I need one small part for two jobs in an outdoor floodlight: two on the pivots and two in the locking knobs, 12,000 a year in all.

On the pivot it is the axle. An M6 screw with a 10 mm head clamps it against the head's flat side. Between that side and the screw lie a rubber pad, 4 mm thick with an 8.2 mm hole, and the stand's arm, 2.5 mm steel with an 8.4 mm hole. The arm must turn freely on the part, yet stay about 0.4 mm into the rubber, so that the head doesn't drop when unlocked. A 22 mm washer moves round the pivot with its centre 17.5 mm away; don't touch it.

In the knob it sits between an M6 bolt's head and a washer with a 6.6 mm bore, with plastic moulded round it. There it carries the clamping force, up to 1,670 N.

The screw must tighten hard without gripping the arm, which calls for a solid spacer with a shoulder. It is turned from 303 stainless bar, which cuts freely and needs no coating outdoors.

The journal is 8 mm in diameter, 0.2 mm clear of the arm all round. Its length sets the drag: 4 mm of rubber plus 2.5 of steel less 0.4 of squeeze is 6.1 mm. The collar above it is 11 mm across and 0.9 thick. It overlaps the arm's hole by 1.3 mm and stays more than 0.5 mm clear of the passing washer, play included.

The bore is 6.1 mm, close on the M6 screw. The fillet under the head of screw and bolt can reach 6.8 mm across, 0.35 mm past the bore all round. On a sharp edge the head would ride on its fillet, not on the collar's face, so the bore has a 90° countersink there, 7 mm across and 0.45 mm deep. In the knob the part stands on the washer with a ring of 16 mm², where 1,670 N makes about 104 MPa, which the steel bears easily and the plastic is spared. There the collar also anchors the part in the moulding.

CAD program (CadQuery, mm):

```python
"""Pivot bush. The pivot screw seats on one, whose collar keeps the arm pressed into its pad, so that the head stays put with the knobs loose.
Another, in the knob, carries the clamp's force"""

import cadquery as cq

PAD_SEAT = 112
SHEET = 2.5
PAD = 4
PAD_SQUEEZE = 0.5
ARM_IN = PAD_SEAT + PAD - PAD_SQUEEZE
ARM_OUT = ARM_IN + SHEET
BUSH_D, BUSH_BORE, JOURNAL = 8, 6.1, ARM_OUT - PAD_SEAT + 0.1
COLLAR_D, BUSH_LENGTH = 11, JOURNAL + 0.9
BUSH_SINK = 7  # clears the fillet under the head of screw and bolt

result = (
    cq.Workplane("XY")
    .circle(BUSH_D / 2)
    .extrude(JOURNAL)
    .faces(">Z")
    .workplane()
    .circle(COLLAR_D / 2)
    .extrude(BUSH_LENGTH - JOURNAL)
    .faces(">Z")
    .workplane()
    .cskHole(BUSH_BORE, BUSH_SINK, 90)
)
```
